A survey drone carries its 3 kg camera payload on a tray in the nose, and this part holds that tray and borders the bay's opening. Take the tray's centre, at the height of the seam with the removable cover below, as datum. Four rubber dampers, 10 mm across and 10 high with M3 studs, stand at ±61 sideways and ±50 lengthwise, with their feet 6 above the seam. The body's inside is about 43 to either side at 201 ahead, 111 at 16 behind and 108 at 89 behind. A frame's top edge supports the part at seam height from 89 to 95 behind. A hook on the cover, 16 wide, grips over a front edge 204 ahead, with its underside 3.3 above the seam. A 24 by 10 socket, 12 deep, faces down 82 to the right. The payload needs an opening 100 wide, from 150 ahead to 50 behind. Flight loads reach 3.8 g, which a safety factor of 1.5 makes 5.7 g; build 100 a year.

Three kilograms at 5.7 g is 168 N, or 42 N on each damper. The part is a 3 mm ledge bonded to the body along both sides, sintered in PA12 because bosses, webs and a socket pocket on a curved outline would otherwise be separate pieces.

The opening is 227 mm long and up to 112 wide. A rib 2 mm wide runs round its edge and reaches 4 below, which stiffens the ledge. Each damper stands on a 12 mm boss with a brass M3 insert. Beside it a 4 mm web rises to 13 above the seam and runs out to the body's side, which takes the load there instead of bending the ledge.

The socket goes up into a pocket with a ledge behind it and a smaller hole for its leads. The front edge stays plain, so that the cover's hook can slide over it. The rear end lies on the frame.

CAD program (build123d, mm):

```python
"""Chin sill. x: to the left, y: aft, z: up; the brief's datum lies at (0, -316, 228)."""

import math
from bisect import bisect
from functools import cache
from build123d import *

BELLY, KEEL = 170, 3  # the belly rises 3 degrees from its keel, as draft
POD = [(-556, 7, 257, 264, 4, 250), (-547, 27, 255, 282, 17, 236), (-517, 57, 253, 314, 39, 213), (-460, 92, 252, 357, 67, 186),
       (-380, 113, 250, 389, 88, 168), (-300, 120, 248, 402, 93, 165), (-215, 116, 246, 394, 88, BELLY), (-100, 111, 242, 372, 81, BELLY),
       (20, 108, 240, 352, 79, BELLY), (165, 106, 238, 338, 80, BELLY), (300, 102, 238, 328, 83, BELLY), (415, 90, 238, 310, 77, BELLY),
       (490, 74, 239, 291, 60, 178), (566, 45, 241, 277, 28, 203)]
CHIN_Z = 228
CHIN_END = -227
CHIN_SILL_Y = -520
LIP = (2, 7)
POD_WALL = 1.6
FLANGE = 3
SEAM = 0.5
BOND = 0.2
RIB = 3
PLUG_DEPTH = 12
FRAME_T = 6
DAMPER_D, DAMPER_H = 10, 10
PAYLOAD_AT = (-316, CHIN_Z + 6)
PAYLOAD_DAMPERS = (122, 100)
PAYLOAD_SOCKET, PAYLOAD_SOCKET_AT = (24, 10), (-82, -316, CHIN_Z)  # power and data for the payload; its mouth looks down into the chin
CHIN_OPENING = (-486, -440, -380, -300, -259)
CHIN_OPENING_W = 112
DEADRISE = math.tan(math.radians(KEEL))
Y = Vector(0, 1, 0)
Z = Vector(0, 0, 1)
CUT, UP, FAR = Mode.SUBTRACT, (Align.CENTER, Align.CENTER, Align.MIN), 700


def block(x0, x1, y0, y1, z0, z1, mode=Mode.ADD, at=Location()):
    with Locations(at * Pos((x0 + x1) / 2, (y0 + y1) / 2, (z0 + z1) / 2)):
        Box(abs(x1 - x0), abs(y1 - y0), abs(z1 - z0), mode=mode)


def post(start, way, d, length, mode=Mode.ADD, at=Location()):
    with Locations(at * aim(start, way)):
        Cylinder(d / 2, length, align=UP, mode=mode)


def aim(at, way):
    return Plane(Vector(at), z_dir=way).location


def corners(w, h):
    return [(x * w / 2, y * h / 2) for y in (-1, 1) for x in (-1, 1)]


def insert_hole(place, size=3, mode=Mode.ADD):
    post((0, 0, 0.5), -Z, size + 1, 2 * size + 1, mode, place)


def plug_seat(place, size):
    block(-size[0] / 2 - 2, size[0] / 2 + 2, -size[1] / 2 - 2, size[1] / 2 + 2, RIB, PLUG_DEPTH + 2, at=place)


def plug_pocket(place, size):
    w, h = size[0] / 2, size[1] / 2
    block(-w - BOND, w + BOND, -h - BOND, h + BOND, -1, PLUG_DEPTH, at=place)
    block(-w + 2, w - 2, -h + 1, h - 1, PLUG_DEPTH, PLUG_DEPTH + 5, at=place)


def between(rows, count):
    """Rows at even steps on curves that pass through the given ones and never overshoot them."""
    steps = [math.hypot(b[0] - a[0], max(abs(v - u) for u, v in zip(a[1:], b[1:]))) for a, b in zip(rows, rows[1:])]
    rates = [[(v - u) / h for u, v in zip(a, b)] for a, b, h in zip(rows, rows[1:], steps)]
    slopes = [rates[0], *([2 * p * q / (p + q) if p * q > 0 else 0 for p, q in zip(a, b)] for a, b in zip(rates, rates[1:])), rates[-1]]
    out = []
    for i in range(count):
        s, k = i * sum(steps) / (count - 1), 0
        while k < len(steps) - 1 and s > steps[k]:
            s, k = s - steps[k], k + 1
        t, h = s / steps[k], steps[k]
        out.append([(1 + 2 * t) * (1 - t) ** 2 * a + t * (1 - t) ** 2 * h * p + t * t * (3 - 2 * t) * b + t * t * (t - 1) * h * q
                    for a, b, p, q in zip(rows[k], rows[k + 1], slopes[k], slopes[k + 1])])
    return out


def station_at(a, b, x):
    """The row at x on the straight taper through rows a and b."""
    return tuple(u + (v - u) * (x - a[0]) / (b[0] - a[0]) for u, v in zip(a, b))


def slope(rows, k, column):
    a, b = rows[max(k - 1, 0)], rows[min(k + 1, len(rows) - 1)]
    return (b[column] - a[column]) / (b[0] - a[0])


def leaning(rows, k, column):
    """How much wider a wall is across the rows than square to itself, where that column slopes."""
    return math.hypot(1, slope(rows, k, column))


@cache
def pod_rows(wall, count):
    rows = between(POD, count)
    inset = []
    for k, row in enumerate(rows):
        shift = wall * slope(rows, k, 1) / leaning(rows, k, 1)
        inset.append([row[0] + shift, *(row[c] + shift * slope(rows, k, c) + way * wall * leaning(rows, k, c) for c, way in enumerate((-1.05, 0, -1, -0.7, 1), 1))])
    return inset


def pod_row(y, wall=0):
    rows = pod_rows(wall, 240)
    k = bisect([r[0] for r in rows], y)
    return station_at(rows[k - 1], rows[k], y)


def pod_edges(y, w, chine, top, b, belly):
    """A domed back from chine to chine, sloping sides, round bilges and a nearly flat belly."""
    h, at = top - chine, lambda x, z: Vector(x, y, z)
    dome = [(w, 0), (0.97 * w, 0.44 * h), (0.62 * w, 1.38 * h)]
    back = Edge.make_bezier(*[at(x, chine + z) for x, z in dome], *[at(-x, chine + z) for x, z in dome[::-1]])
    keel, bilge = at(0, belly), belly + b * DEADRISE
    left, right = ([at(s * w, chine), at(s * b, bilge) * 0.78 + at(s * w, chine) * 0.22, at(s * b, bilge), at(s * b, bilge) * 0.8 + keel * 0.2] for s in (1, -1))
    return [back, Edge.make_line(*right[:2]), Edge.make_bezier(*right[1:]), Edge.make_line(right[3], keel),
            Edge.make_line(keel, left[3]), Edge.make_bezier(*left[:0:-1]), Edge.make_line(left[1], left[0])]


def pod_width(y, z, wall=0):
    """Half the pod's width at that place."""
    row = pod_row(y, wall)
    _, w, chine, _, b, belly = row
    if z <= chine:
        return w + (b - w) * (chine - z) / (chine - belly - b * DEADRISE)
    back, low, high = pod_edges(*row)[0], 0, 0.5
    for _ in range(14):
        mid = (low + high) / 2
        low, high = (mid, high) if (back @ mid).Z < z else (low, mid)
    return (back @ low).X


@cache
def pod(wall=0):
    """The pod, or the room that a wall of that thickness leaves in it."""
    return Solid.make_loft([Wire(pod_edges(*row)) for row in pod_rows(wall, 40)])


def opening(ys, z, margin, end=None):
    """An opening in a level flange at height z, that margin inside the skin."""
    half = [(min(pod_width(y, z) - margin, end or FAR), y) for y in ys]
    with BuildSketch(Plane.XY.offset(z)) as sketch:
        Polygon(*half, *[(-x, y) for x, y in half[::-1]], align=None)
        fillet(sketch.vertices(), 5)
    return sketch.sketch


def fitted(features):
    """Features trimmed to the inside of the pod, less the glue line."""
    return features.part & pod(POD_WALL + BOND)


PAYLOAD_OUTLET = Plane(PAYLOAD_SOCKET_AT, x_dir=Y, z_dir=-Z).location

hole = opening(CHIN_OPENING, CHIN_Z, 12, CHIN_OPENING_W / 2)
with BuildPart() as ledge:
    block(-FAR, FAR, CHIN_SILL_Y, CHIN_END + FRAME_T, CHIN_Z, CHIN_Z + FLANGE)
    extrude(offset(hole, LIP[0], mode=Mode.PRIVATE), FLANGE - LIP[1])
    extrude(hole, 12, both=True, mode=CUT)
    for x, y in corners(*PAYLOAD_DAMPERS):
        post((x, PAYLOAD_AT[0] + y, PAYLOAD_AT[1]), -Z, 12, 8)
        block(x + math.copysign(DAMPER_D / 2 + SEAM, x), math.copysign(FAR, x), PAYLOAD_AT[0] + y - 2, PAYLOAD_AT[0] + y + 2, CHIN_Z, PAYLOAD_AT[1] + DAMPER_H - 3)
    plug_seat(PAYLOAD_OUTLET * Rot(180, 0, 0) * Pos(0, 0, -1), PAYLOAD_SOCKET)
    plug_seat(PAYLOAD_OUTLET * Rot(180, 0, 0), PAYLOAD_SOCKET)
with BuildPart() as piece:
    add(fitted(ledge))
    with BuildPart(mode=CUT):
        plug_pocket(PAYLOAD_OUTLET * Rot(180, 0, 0), PAYLOAD_SOCKET)
    for x, y in corners(*PAYLOAD_DAMPERS):
        insert_hole(Pos(x, PAYLOAD_AT[0] + y, PAYLOAD_AT[1]), mode=CUT)

result = piece.part
```
